Four pivots in a robot's levelling linkage need the same fixed journal, so 800 a year. Each carries 10 kN across its axis, reversing with every cycle.

Measure from the face of the eye that holds it. Behind that face the eye has a 40 H7 bore, 44.5 to 48 mm long and open at the back, where there is room 58 mm across. In front, after a 4 mm gap, comes a lip seal for a 48 mm shaft, 8 mm wide. Then come 4 mm of room for a bearing cage, where nothing may be thicker than 46 mm, and two tapered roller bearings of 40 mm bore with a spacer between, 48 mm in all. A 4 mm ring and an M40 × 1.5 locknut, 10 mm thick, hold them. A cap closes the space 80 mm from the face. The pin must not work loose.

The load acts at the middle of the bearings, 40 mm from the eye. That is 400 N m at the eye's mouth, or 64 MPa in 40 mm of steel. Heat-treated 42CrMo4 bears this reversing load easily and gives a hard-wearing seat, so the bearings' bore can set the size.

The pin is turned, and its seat and journal are ground. The seal land needs the same finish. The seat is 40.05 mm, 0.02 to 0.06 mm tight in the bore. Reversing loads can walk a press fit out, so the back end has an M12 thread. A screw and washer there draw the 48 mm collar onto the eye. The seat is 44 mm long, shorter than every eye, so that the washer bears on the eye and not on the pin.

The collar is also the seal's land. It drops to 46 mm before the first bearing to clear the cage. A 37 mm relief just inside the last bearing's end lets the M40 thread run out. The pin ends at 79 mm, 1 mm short of the cap.

The part in CadQuery (millimetres):

```python
"""Rod pin."""

import cadquery as cq

PRESS = 0.05
PITCH = 1.75  # M12, coarse
TAP_DRILL = 10.2

# Two tapered roller bearings on a pin, under a screwed cap: 32008, KM8
BEARING = (40, 68, 19)  # bore, outside, width
SEAL = (48, 62, 8)
SPACER = 10
NUT = (58, 10, 1.5)  # outside, thickness, pitch
CAGE = (46, 4)  # the largest diameter that may touch a cone's small end, and the room that its cage needs there
STACK = 2 * BEARING[2] + SPACER
SPIGOT = CAGE[1] + NUT[1]  # The cap's spigot with its shim, which is peeled to set the preload.

PIVOT_GAP = 4
PIN_SEAT_L = 44
EDGE = 1  # the lead-in at each end of a step

PIN_JOURNAL = PIVOT_GAP + SEAL[2] + CAGE[1]

seat_r = (BEARING[0] + PRESS) / 2
seal_r, seal_end = SEAL[0] / 2, PIVOT_GAP + SEAL[2]
cage_r = CAGE[0] / 2
seal_edge = (seal_r - cage_r) / 2

# A journal that ends just inside its last bearing, the thread's relief, and the thread that carries the support ring and the locknut.
r = BEARING[0] / 2
relief_r = r - NUT[2]
relief_edge = (r - relief_r) / 2
thread_start = PIN_JOURNAL + STACK
relief_start = thread_start - (2 * NUT[2] + 1)
top = thread_start + SPIGOT + 1

rod_pin = (
    cq.Workplane("XZ")
    .polyline([
        (0, -PIN_SEAT_L),
        (seat_r - EDGE, -PIN_SEAT_L),
        (seat_r, -PIN_SEAT_L + EDGE),
        (seat_r, 0),
        (seal_r - EDGE, 0),
        (seal_r, EDGE),
        (seal_r, seal_end - seal_edge),
        (seal_r - seal_edge, seal_end),
        # The shoulder of an inner bearing, which clears its cage.
        (cage_r, seal_end),
        (cage_r, PIN_JOURNAL - EDGE),
        (cage_r - EDGE, PIN_JOURNAL),
        (r, PIN_JOURNAL),
        (r, relief_start - relief_edge),
        (r - relief_edge, relief_start),
        (relief_r, relief_start),
        (relief_r, thread_start),
        (r - relief_edge, thread_start),
        (r, thread_start + relief_edge),
        (r, top - EDGE),
        (r - EDGE, top),
        (0, top),
    ])
    .close()
    .revolve(360, (0, 0), (0, 1))
)

# M12 tapped hole, 27 deep, with its tap drill running on below the thread
rod_pin_hole = (
    cq.Workplane("XY", origin=(0, 0, -PIN_SEAT_L))
    .circle(12 / 2)
    .extrude(27)
    .union(
        cq.Workplane("XY", origin=(0, 0, -PIN_SEAT_L))
        .circle(TAP_DRILL / 2)
        .extrude(27 + 3 * PITCH)
    )
)

result = rod_pin.cut(rod_pin_hole)
```
